This part joins a truck's steered gear case, below, to a slewing ring and an upright traction motor, above, under 3.6 kN of wheel load and 240 Nm of steering torque. From the steering axis, the case has M8 threads at (−66, 0), (15, ±64) and (110, ±62), 6 mm dowels at (45, ±66) and an oil tub of 68 mm outside radius at (72, 0), where a 47 × 14 mm bearing enters from below; the ring has eight M8 screws on an 87 mm radius and 6 mm dowels at (0, ±87), and its inner race passes 4 mm above, and the steering pinion, 44 mm across and centred 120 mm from the axis, sweeps 2 mm above; the motor has a 60 mm pilot and four M6 screws on a 48 mm radius. A 10 mm stop pin stands at (−114, 0) and an M10 × 1 breather at (118, 0), nothing may reach beyond 146 mm from the axis, and 200 are needed a year.

The gears inside depend on the 72 mm between motor pilot and bearing seat, so both are milled from the underside in one holding. All the joints lie on two flat faces, which suits 6061-T6 plate; a casting would need the same milling and a pattern as well.

It is 20 mm thick. The bearing's 14 mm seat then keeps a 6 mm roof, relieved at the centre so the inner ring runs free, and the slewing ring's M8 screws find a full depth of thread. Two of those threads, at (80, ±33), open into the oil tub, so their screws go in with a sealing thread locker. Screw heads to the case are sunk 9 mm, because the inner race passes just above three of them and the steering pinion just above the other two.

Each dowel pair gets one reamed hole and one slot 8 mm long, so scatter in dowel spacing can't jam it. The outline is a belt round the ring, the tub and the stop pin, and reaches 140 mm from the axis.

The model, in FreeCAD:

```python
"""Turntable."""

from math import acos, atan2, cos, degrees, hypot, radians, sin, tan
import FreeCAD as App
import Part
from FreeCAD import Vector


def polar(length, angle, start=(0, 0)):
    """The point that lies so far from start, at that angle."""
    return start[0] + length * cos(radians(angle)), start[1] + length * sin(radians(angle))


def circle_of(count, radius, first=0):
    return [polar(radius, first + k * 360 / count) for k in range(count)]


CLEAR = {3: 3.4, 4: 4.5, 5: 5.5, 6: 6.6, 8: 9, 10: 11, 12: 13.5}  # clearance holes
PLAY = 0.05  # a running fit, added to the width of a dowel's slot
SEAT_GRIP = 0.02
SPUR_M, MOTOR_TEETH, SPUR_TEETH = 1.5, 20, 76
LAY_X = SPUR_M * (MOTOR_TEETH + SPUR_TEETH) / 2
TUB_R = 68
TABLE_T = 20
TABLE_SCREWS = ((-66, 0), (15, -64), (110, -62), (110, 62), (15, 64))
TABLE_DOWELS = ((45, 66), (45, -66))
DOG = (-114, 0)
DOG_SEAT = (9.98, 17)
OUTER_RING_SCREWS = circle_of(8, 87, 22.5)
MOTOR_SCREWS = circle_of(4, 48, 45)
OUTER_RING_DOWELS = circle_of(2, 87, 90)
DOWEL = 6
DOWEL_SLOT = 8
OIL_PLUG = 10
BREATHER = (118, 0)
SINK = 9
SINK_D = 15
BALL_D = 47
BALL_W = 14
BALL_RELIEF = 38
TIGHT_SEAT = BALL_D - SEAT_GRIP  # for the bearing, a 6204, which is pressed in
MOTOR_PILOT = 60


def hull(*circles):
    """The face inside a belt laid round circles (x, y, radius), given anticlockwise."""
    pairs = list(zip(circles, circles[1:] + circles[:1]))
    ways = [degrees(atan2(b[1] - a[1], b[0] - a[0]) - acos((a[2] - b[2]) / hypot(b[0] - a[0], b[1] - a[1]))) for a, b in pairs]
    edges = []
    for k, (a, b) in enumerate(pairs):
        turn = (ways[k] - ways[k - 1]) % 360
        start, middle, end = [Vector(*polar(a[2], ways[k - 1] + turn * f, a), 0) for f in (0, 0.5, 1)]
        edges.append(Part.Arc(start, middle, end).toShape())
        edges.append(Part.LineSegment(end, Vector(*polar(b[2], ways[k], b), 0)).toShape())
    return Part.Face(Part.Wire(edges))


def drill(part, points, d, on=None, depth=None):
    """Holes from a side (height, direction) down to a depth, or right through."""
    if depth is None:
        on, depth = (-1, Vector(0, 0, 1)), TABLE_T + 2
    z, way = on
    return part.cut([Part.makeCylinder(d / 2, depth, Vector(x, y, z), way) for x, y in points])


def blind(part, points, d, on, depth):
    """Drilled holes that end in the drill's point."""
    part = drill(part, points, d, on, depth)
    z, way = on
    floor = z + way.z * depth
    return part.cut([Part.makeCone(d / 2, 0, d / 2 * tan(radians(20)), Vector(x, y, floor), way) for x, y in points])


def dowel_slot(dowels, z=0):
    """The seat of a pair's second dowel: a slot along their line, which clocks the piece and takes up the scatter of their distance."""
    (x0, y0), (x1, y1) = dowels
    r = (DOWEL + PLAY) / 2
    end = DOWEL_SLOT / 2
    run = end - r
    face = Part.Face(Part.Wire([
        Part.LineSegment(Vector(-run, -r, 0), Vector(run, -r, 0)).toShape(),
        Part.Arc(Vector(run, -r, 0), Vector(end, 0, 0), Vector(run, r, 0)).toShape(),
        Part.LineSegment(Vector(run, r, 0), Vector(-run, r, 0)).toShape(),
        Part.Arc(Vector(-run, r, 0), Vector(-end, 0, 0), Vector(-run, -r, 0)).toShape(),
    ]))
    angle = degrees(atan2(y1 - y0, x1 - x0))
    face.Placement = App.Placement(Vector(x1, y1, z), App.Rotation(Vector(0, 0, 1), angle))
    return face


MOTOR_TAP = 15
DOWEL_DEPTH = 11
TABLE_PLAN = [(*DOG, 12), (0, 0, 100), (*TABLE_SCREWS[2], 11), (LAY_X, 0, TUB_R), (*TABLE_SCREWS[3], 11), (0, 0, 100)]

top, under = (TABLE_T, Vector(0, 0, -1)), (0, Vector(0, 0, 1))
table = hull(*TABLE_PLAN).extrude(Vector(0, 0, TABLE_T))
table = drill(table, [(0, 0)], MOTOR_PILOT)
table = drill(table, [(LAY_X, 0)], TIGHT_SEAT, under, BALL_W)
table = drill(table, [(LAY_X, 0)], BALL_RELIEF, under, BALL_W + 2)
table = drill(table, TABLE_SCREWS, CLEAR[8])
table = drill(table, TABLE_SCREWS, SINK_D, top, SINK)
table = blind(table, MOTOR_SCREWS, 6, top, MOTOR_TAP)
table = drill(table, OUTER_RING_SCREWS, 8)
table = drill(table, [TABLE_DOWELS[0], OUTER_RING_DOWELS[0]], DOWEL)
table = table.cut(dowel_slot(TABLE_DOWELS).extrude(Vector(0, 0, DOWEL_DEPTH)))
table = table.cut(dowel_slot(OUTER_RING_DOWELS, TABLE_T).extrude(Vector(0, 0, -DOWEL_DEPTH)))
table = drill(table, [BREATHER], OIL_PLUG)
table = blind(table, [DOG], DOG_SEAT[0], top, DOG_SEAT[1])

result = table.removeSplitter()
Part.show(result)
```
